This piece juts from a vertical plate and supports the bracket of a vehicle camera head. Measure from the plate's front face, the bracket packing's underside and the centre line. The plate has holes for three M5 screws 8 mm down, at 0 and 38 mm each side, and is 95 mm wide there. The packing, 88 x 38 mm, lies on top, centred 27 mm forward; two M8 bolts pass through it 24 mm each side of centre, with 28 mm washers underneath. A road shock brings 250 N down at the bolts and about 500 N pushing back towards the plate. A moving camera swings to within 78 mm of the plate at this level. It works outdoors, and 100 are needed yearly.

A short cantilever needs its depth at the root, so the shelf is 23.5 mm deep at the plate and 13.5 mm at the front. It projects 53 mm, enough for the packing, and leaves 25 mm to the moving camera. I mill it from 6061-T6 and paint it.

The 250 N at 27 mm is only 6.8 N m. Two sloped side ribs, 7.5 mm thick, and a 10 mm back wall carry it, and the three M5 threads enter that wall. Between the ribs the underside is flat, because the 28 mm washers need a level seat; they clear the ribs by 2 mm.

A pocket 28 x 30 mm in the top, between the bolts, is 11.5 mm deep and leaves a 2 mm skin. The packing covers it but doesn't seal it: it laps the front edge by only 1 mm, so rain creeps in, and without a drain the pocket would fill. A 9 mm hole therefore leads down through the skin, on the centre line 30 mm from the plate, where it clears both washers by 5.7 mm. It takes the same drill as the bolt holes. Surface tension could hold back some 7 mm of water over a 4 mm hole; over this one it holds about 3 mm at most, 2 mm of that in the hole itself.

The part in OpenSCAD (millimetres):

```openscad
// Shelf.

$fn = 96;
eps = 0.01;

PITCH_M5 = 0.8;
CORE_M5 = 4.2;
CLEAR_M8 = 9;
BIG_R = 6.5;
STEM_W = 95;
SHELF_W = 53;
SHELF_T = 13.5;
SHELF_ROOT = 23.5;
SHELF_RIB = 7.5;
SHELF_BACK = 10;
SHELF_R = 7;
SHELF_SCREWS = [-38, 0, 38];
SHELF_SCREW_Z = -8;
SHELF_POCKET = [28, -45, -15, 11.5];  // length, front, rear, depth
SEAT_BOLT_X = 24;
SEAT_BOLT_Y = -27;
SHELF_DRAIN = [0, -30];  // lets rain out of the pocket; drilled like the bolt holes

SEAT_BOLTS = [[-SEAT_BOLT_X, SEAT_BOLT_Y], [SEAT_BOLT_X, SEAT_BOLT_Y]];

// A hole going down from z = 0.
module drill(d, depth) {
    translate([0, 0, -depth])
        cylinder(d = d, h = depth + eps);
}

module tap_m5(depth) {
    drill(5, depth);
    drill(CORE_M5, depth + 3 * PITCH_M5);
}

// A rectangle with rounded corners.
module oblong(x0, x1, y0, y1, r) {
    offset(r = r)
        offset(delta = -r)
            translate([x0, y0])
                square([x1 - x0, y1 - y0]);
}

// The shelf from above, with its front corners rounded.
module plan() {
    hull() {
        translate([-STEM_W / 2, -SHELF_R])
            square([STEM_W, SHELF_R + eps]);
        for (side = [-1, 1])
            translate([side * (STEM_W / 2 - SHELF_R), SHELF_R - SHELF_W])
                circle(r = SHELF_R);
    }
}

module body() {
    intersection() {
        rotate([90, 0, 90])
            linear_extrude(height = STEM_W + 2 * eps, center = true)
                polygon([[0, 0], [-SHELF_W, 0], [-SHELF_W, -SHELF_T], [0, -SHELF_ROOT]]);
        translate([0, 0, -SHELF_ROOT - eps])
            linear_extrude(height = SHELF_ROOT + 2 * eps)
                plan();
    }
}

module pocket() {
    length = SHELF_POCKET[0];
    front = SHELF_POCKET[1];
    rear = SHELF_POCKET[2];
    depth = SHELF_POCKET[3];
    translate([0, 0, -depth])
        linear_extrude(height = depth + eps)
            oblong(-length / 2, length / 2, front, rear, BIG_R);
}

difference() {
    body();

    // Hollow between the ribs
    translate([0, 0, -SHELF_ROOT - eps])
        linear_extrude(height = SHELF_ROOT - SHELF_T + eps)
            oblong(SHELF_RIB - STEM_W / 2, STEM_W / 2 - SHELF_RIB, -2 * SHELF_W, -SHELF_BACK, 10);

    pocket();

    for (at = concat(SEAT_BOLTS, [SHELF_DRAIN]))
        translate(concat(at, [0]))
            drill(CLEAR_M8, SHELF_T + eps);

    for (x = SHELF_SCREWS)
        translate([x, 0, SHELF_SCREW_Z])
            rotate([-90, 0, 0])
                tap_m5(10);
}
```
